Distances are from the centre of the pin on which the screw swings.

- Job: it ties the two legs of an inside caliper together and carries the nut that sets their opening.
- Pin: 1.5 mm, across a pocket 3.2 mm wide whose floor lies 1.9 mm behind the pin. The screw swings 38° and must not spin.
- Nut: M3 × 0.5. Its thread works from 13 mm outward, and its rear face stops at 55.7 mm.
- End stop: its mouth is at 55.7 mm, tapped M3 for a depth of 3.8 mm.
- Loads: a pull of 384 N when the nut is forced. A 20 N knock parallel to the pin acts at 58 mm, with the nearest side support at 11.3 mm.
- Handled with oily fingers, among chips.
- 3,000 pieces a year.

A knock on the free end is the hard case: 20 × 46.8 = 936 N·mm on the thread's 2.39 mm core gives 700 MPa. So the screw is bolt steel 23MnB4, hardened like a 10.9 bolt, with the thread rolled rather than cut.

The inner end is a ball of 3 mm, the same as the thread's outside. It turns in the 3.2 mm pocket and clears the floor by 0.4 mm. A 1.6 mm cross hole runs freely on the pin and stops the screw from spinning. About 2.5 mm² of metal is left beside the hole, so 384 N gives some 150 MPa.

The first 3.5 mm stay plain at the eye. The screw is 58.7 mm long from the pin, which puts 3 mm of thread into the end stop and leaves 0.8 mm free beyond it. Zinc plating protects it from damp hands.

The part in OpenSCAD (millimetres):

```openscad
// Adjusting screw.

$fn = 96;

SCREW_D = 3;
BALL_AT = 58.1;
EYE_HOLE = 1.6;
BALL_FLAT = 2.4;
BALL_GRIP = 3;
SCREW_L = BALL_AT - BALL_FLAT + BALL_GRIP;
EDGE = 0.3;  // chamfers

module screw() {
    r = SCREW_D / 2;
    difference() {
        rotate_extrude()
            polygon(concat(
                [for (a = [-90 : 360 / $fn : 0]) r * [cos(a), sin(a)]],  // the eye
                [[r, SCREW_L - EDGE], [r - EDGE, SCREW_L], [0, SCREW_L]]
            ));
        rotate([90, 0, 0])
            cylinder(d = EYE_HOLE, h = 2 * SCREW_D, center = true);
    }
}

screw();
```
